A bolt-on bracket carries a caster ahead of a vehicle's body. This piece is the bracket's root, between its two gussets and the frame. Datum: x from the body's front face, y from the centreline, z from the floor.

1. It bears on the frame at x = 16, where the frame's flat face runs from z = 85 to 138. The frame has 9 mm holes at y = ±54, z = 98 and 125. M8 screws come through them from behind and reach 9.65 mm past the frame's face.
2. Two gussets, 9.5 mm thick with outer faces at y = ±77, are welded to its front from z = 101 downward.
3. The cover's front wall has its inner face at x = 1.9. The sensor's window, glued behind it, reaches x = 3.9 within y = ±45, from z = 103 to 154. The piece must fit behind both.
4. An obstacle sensor looks forward within y = ±40, above z = 117.
5. Load: 550 N upward, 170 mm ahead of the frame's face.
6. Needed: 30 a year, for indoor use.

There is no room for nuts or a spanner behind the cover's front wall, so this plate is itself the nut. At 9.53 mm thick it gives the M8 screws 1.2 diameters of thread, and it still leaves 4.6 mm to the wall and 2.6 mm to the window.

The load turns the bracket about the plate's top edge with 550 N × 0.17 m = 94 N m. With the screws 40 and 13 mm below that edge, each lower one takes 94,000 × 40 / (2 × (40² + 13²)) = 1.1 kN. That is light for M8.

S235 is laser-cut to 184 × 86 mm and welds readily. The width leaves 15 mm outside each gusset for a weld. The gussets stand only 18 mm outboard of the screws, centre to centre, so the plate bends little between them. A notch 80 mm wide clears the sensor's view above z = 117. The threads are cut after welding, so that heat doesn't pull them out of line.

CAD program (FreeCAD, mm):

```python
"""Nose back, drawn flat: x is the brief's y, y is the brief's z, and z runs rearward from the plate's front face, at the brief's x = 6.47."""

import FreeCAD as App
import Part
from FreeCAD import Vector

BOTH = (-1, 1)
PLATE = 9.53
FRAME_Z = 52
TRAY_FRONT_Z = 138
NOSE_BOLTS = [(s * 54, z) for s in BOTH for z in (98, 125)]
BACK_HALF, SIGHT_HALF, SIGHT_Z = 92, 40, 117


def holes(d, spots):
    return [Part.makeCylinder(d / 2, PLATE + 2, Vector(x, y, -1)) for x, y in spots]


def window(u, v, width, height, r):
    box = Part.makeBox(width, height, PLATE, Vector(u - width / 2, v - height / 2, 0))
    corners = [e for e in box.Edges if e.BoundBox.ZLength > PLATE / 2]
    return box.makeFillet(r, corners)


def sight_gap():
    """Lets the obstacle sensor see through this plate."""
    return window(0, TRAY_FRONT_Z, 2 * SIGHT_HALF, 2 * (TRAY_FRONT_Z - SIGHT_Z), 5)


part = window(0, (FRAME_Z + TRAY_FRONT_Z) / 2, 2 * BACK_HALF, TRAY_FRONT_Z - FRAME_Z, 4)
part = part.cut(sight_gap())
part = part.cut(holes(8, NOSE_BOLTS))

result = part.removeSplitter()
Part.show(result)
```
